Datum: the drive's swivel axis (x forward, y left) and the lower sole plate's top face, z = 0.
- Job: space the heel's two sole plates 13 mm apart and house the length adjuster.
- Plates: the lower 2 mm thick, the upper (the footplate) 3 mm; 82 mm radius behind, sides at y = ±78, front edge x = 63.
- Through-screws: six M4 on 25 mm radius; M4 at x = -16 and 38, y = ±70.5; M3 at (54, ±70.5); 2.9 mm tapping screws at (-51, ±40).
- Two 8 mm rods along x at y = ±44, z = 7, reaching back to x = -43. Four bushes, 10 mm outside and 10 long; a front one takes 590 N.
- Gas spring, 12 x 82 mm, at y = -31, z = 6.5, front end x = 60, pushes back with 180 N.
- A 2 mm rope enters in front at y = -23, z = 2.5 and leaves upward at x = -88.5, y = 0, pulling 350 N.
- Leads rise at (-62, ±17). The heel module's starts at the swivel axis and passes with its plug on; the toe's feed enters through the right side at x = 28, and is tied to the core's outer face at x = 46.
- 60 a year, used indoors.

Rope, spring, rods and leads cross inside 13 mm, which would take a mould with many slides. For 60 a year I print it in PA12 powder.

- **Lattice.** A 2 mm rim, a hub ring of 47 to 53 mm on the six-screw circle, and 11.5 mm bosses at the screws carry the clamping. Ribs of 2 mm run from the hub toward the outer bosses, broken where rods and spring pass.
- **Bushes.** Their seats are 10.1 mm, drilled in line after printing and glued. They stand 45 mm apart, the front pair flush with the plates' front edge. 590 N on 10 x 10 mm is 5.9 MPa.
- **Rope.** It turns upward on a 9 mm radius in a block 14 mm wide, which bears on the plates' rear edges. A rib 5 mm wide ties the block to the hub. Beside the rope's channel 54 mm² remain, so 350 N gives 6.5 MPa.
- **Spring.** A 4 mm abutment with a strut to the next boss takes its 180 N.
- **Leads.** Their ways are cut through ribs and hub from below, and leave 1.5 to 2 mm on top.

The model, in CadQuery:

```python
"""Heel core. Here z = 0 is the floor; the brief's datum, the lower plate's top face, lies at z = 69."""

import math
import cadquery as cq

SIDES = (1, -1)


def polar(r, angle):
    return r * math.cos(math.radians(angle)), r * math.sin(math.radians(angle))


def pitch_circle(r, count, start=0):
    return [polar(r, start + 360 * k / count) for k in range(count)]


def both_sides(*points):
    return [(x, side * y) for side in SIDES for x, y in points]


CLEAR = {3: 3.4, 4: 4.5}
MODULE_BOLTS = pitch_circle(25, 6)
SOLE_Z, UNDER_SKIN, SKIN, FOOT_Z = 67, 2, 3, 85
CORE_Z, CORE_TOP = SOLE_Z + UNDER_SKIN, FOOT_Z - SKIN
HALF, CORNER = 78, 26  # half width; where a straight side meets the round end
SOLE_R = math.hypot(HALF, CORNER)
WALL_T = 15
WALL_Y = HALF - WALL_T / 2
HEEL_FRONT = 63
SHORTER = 20
BAR_X = HEEL_FRONT + SHORTER
ROD_Y = 44
ROD_Z = 76
ROD_LENGTH = 114
BUSH_LENGTH = 10
ROD_SOCKET, BUSH_SEAT = 8, 10.1  # depth of the rods' seats in the moving bar ahead of the plates; bore for the bushes
BUSHES = (8, HEEL_FRONT - BUSH_LENGTH)
ROPE_D = 2
ROPE_Y = -24
ROPE_Z = 71.5
ROPE_BEND = 9
ROPE_BLOCK, ROPE_RIB = 14, 5
GAS_D = 12
GAS_LENGTH = 82
GAS_X = -22
GAS_Y = -31
GAS_Z = 75.5
HEEL_WALL_X = 11
WALL_FEET = 27
HEEL_POSTS = both_sides((54, WALL_Y))
CUP_FEET = both_sides((-51, 40))
BUCKLE_X = -83


def block(x0, x1, y0, y1, z0, z1):
    centre = ((x0 + x1) / 2, (y0 + y1) / 2, (z0 + z1) / 2)
    return cq.Workplane("XY", origin=centre).box(abs(x1 - x0), abs(y1 - y0), abs(z1 - z0))


def bosses(d, points, z0, z1):
    return cq.Workplane("XY", origin=(0, 0, z0)).pushPoints(points).circle(d / 2).extrude(z1 - z0)


def track(points, width, z0, z1):
    run = cq.Workplane("XY", origin=(0, 0, z0))
    for (ax, ay), (bx, by) in zip(points, points[1:]):
        angle = math.degrees(math.atan2(by - ay, bx - ax))
        run = (
            run.pushPoints([((ax + bx) / 2, (ay + by) / 2)])
            .slot2D(math.hypot(bx - ax, by - ay) + width, width, angle)
            .extrude(z1 - z0)
        )
    return run


def sole(edge, inset=0):
    """Round at one end, cut square at x = edge."""
    r, half = SOLE_R - inset, HALF - inset
    corner = -math.sqrt(r**2 - half**2)
    return (
        cq.Workplane("XY", origin=(0, 0, CORE_Z))
        .moveTo(edge - inset, -half)
        .lineTo(edge - inset, half)
        .lineTo(corner, half)
        .threePointArc((-r, 0), (corner, -half))
        .close()
        .extrude(CORE_TOP - CORE_Z)
    )


WALL_SCREWS = both_sides((HEEL_WALL_X - WALL_FEET, WALL_Y), (HEEL_WALL_X + WALL_FEET, WALL_Y))
HEEL_HOLES = {CLEAR[4]: MODULE_BOLTS + WALL_SCREWS, CLEAR[3]: HEEL_POSTS + CUP_FEET}


def core_lattice(edge, holes):
    # rim, hub, and a rib to a boss at each screw
    lattice = sole(edge, 0.5).cut(sole(edge, 2.5))
    screws = [p for points in holes.values() for p in points]
    for x, y in [p for p in screws if p not in MODULE_BOLTS] + [(edge * 0.97, 0)]:
        lattice = lattice.union(track([(x / 4, y / 4), (x, y)], 2, CORE_Z, CORE_TOP))
    return (
        lattice.union(bosses(53, [(0, 0)], CORE_Z, CORE_TOP))
        .cut(bosses(47, [(0, 0)], CORE_Z, CORE_TOP))
        .union(bosses(11.5, screws, CORE_Z, CORE_TOP))
        .intersect(sole(edge, 0.5))
    )


def tie_bridge(body, x, side, z):
    """A bar on the outer face with a slot behind it for a cable tie."""
    return (
        body.union(block(x - 4, x + 4, side * (HALF - 5), side * HALF, z - 6, z + 6))
        .cut(block(x - 2, x + 2, side * (HALF - 3.5), side * (HALF + 1), z - 4, z + 4))
        .union(block(x - 2, x + 2, side * (HALF - 1.8), side * HALF, z - 2, z + 2))
    )


HEEL_TIE_X = 46
SIZING_X = BUCKLE_X - 5.5

core = core_lattice(HEEL_FRONT, HEEL_HOLES)

# the block that turns the sizing rope upward bears on both plates' edges and under the footplate, with a rib to the hub
core = core.union(
    cq.Workplane("XZ")
    .polyline([
        (SIZING_X - 4, SOLE_Z),
        (SIZING_X - 4, ROPE_Z + ROPE_BEND),
        (SIZING_X + 2, ROPE_Z + ROPE_BEND),
        (SIZING_X + 2, FOOT_Z - 0.3),
        (-SOLE_R, FOOT_Z - 0.3),
        (-SOLE_R, SOLE_Z),
    ])
    .close()
    .extrude(ROPE_BLOCK / 2, both=True)
)
rib = [(-SOLE_R, ROPE_BLOCK / 2), (-72, ROPE_BLOCK / 2), (-62, ROPE_RIB / 2), (-25, ROPE_RIB / 2)]
core = core.union(
    cq.Workplane("XY", origin=(0, 0, CORE_Z))
    .polyline(rib + [(x, -y) for x, y in rib[::-1]])
    .close()
    .extrude(CORE_TOP - CORE_Z)
)
core = core.cut(
    cq.Workplane("YZ", origin=(SIZING_X + ROPE_BEND, 0, ROPE_Z))
    .circle(ROPE_D / 2 + 0.5)
    .revolve(90, (0, ROPE_BEND, 0), (1, ROPE_BEND, 0))
)

# abutment of the gas spring, with its strut
core = core.union(block(GAS_X - 4, GAS_X, GAS_Y - GAS_D / 2, -12, CORE_Z, CORE_TOP))
core = core.union(track([(GAS_X - 2, GAS_Y), CUP_FEET[1]], 4, CORE_Z, CORE_TOP))
rope_way = [(SIZING_X + ROPE_BEND + 2, 0), (HEEL_FRONT - 5, ROPE_Y + 1), (BAR_X, ROPE_Y + 1)]
core = core.cut(track(rope_way, 5, CORE_Z, ROPE_Z + 2))

for side in SIDES:
    for x in BUSHES:
        core = core.union(block(x, x + BUSH_LENGTH, side * (ROD_Y - 8), side * (ROD_Y + 8), CORE_Z, CORE_TOP))
    core = (
        core.union(block(BUSHES[0], HEEL_FRONT - 1, side * (ROD_Y + 6), side * (ROD_Y + 8), CORE_Z, CORE_TOP))
        .union(block(BUSHES[0], BUSHES[0] + 2, side * 25, side * ROD_Y, CORE_Z, CORE_TOP))
        .cut(cq.Workplane("YZ", origin=(BUSHES[0], side * ROD_Y, ROD_Z)).circle(BUSH_SEAT / 2).extrude(60))
        .cut(block(BAR_X + ROD_SOCKET - ROD_LENGTH - SHORTER - 1, BUSHES[0],
                   side * (ROD_Y - 7), side * (ROD_Y + 7), CORE_Z, CORE_TOP))
        .cut(block(-4, 30, side * (HALF - 4), side * HALF, CORE_Z + 1.5, CORE_TOP - 1.5))  # side window
    )
    core = tie_bridge(core, HEEL_TIE_X, side, ROD_Z)

# the gas spring lies between the plates
core = core.cut(block(GAS_X, GAS_X + GAS_LENGTH + 0.3,
                      GAS_Y - GAS_D / 2 - 0.2, GAS_Y + GAS_D / 2 + 0.2, CORE_Z, CORE_TOP))
core = core.cut(block(GAS_X + GAS_LENGTH, HEEL_FRONT, GAS_Y - 2.5, GAS_Y + 2.5, GAS_Z - 2.5, CORE_TOP))
core = core.union(track([CUP_FEET[0], polar(SOLE_R - 2, 142)], 2, CORE_Z, CORE_TOP))

# passes the heel module's plug
core = core.cut(track([(0, 0), (-42, 24), (-62, 19)], 13.5, CORE_Z, CORE_TOP - 1.5))
core = core.cut(track([(-18, 13), (-43, 33)], 6, CORE_Z, CORE_TOP - 1.5))

# way of the toe's feed
core = core.cut(track([(10, -64), (-30, -58), (-51, -55), (-64, -38)], 9, CORE_Z, CORE_TOP - 2))

for d, points in HEEL_HOLES.items():
    core = core.cut(bosses(d, points, CORE_Z, CORE_TOP))

result = core
```
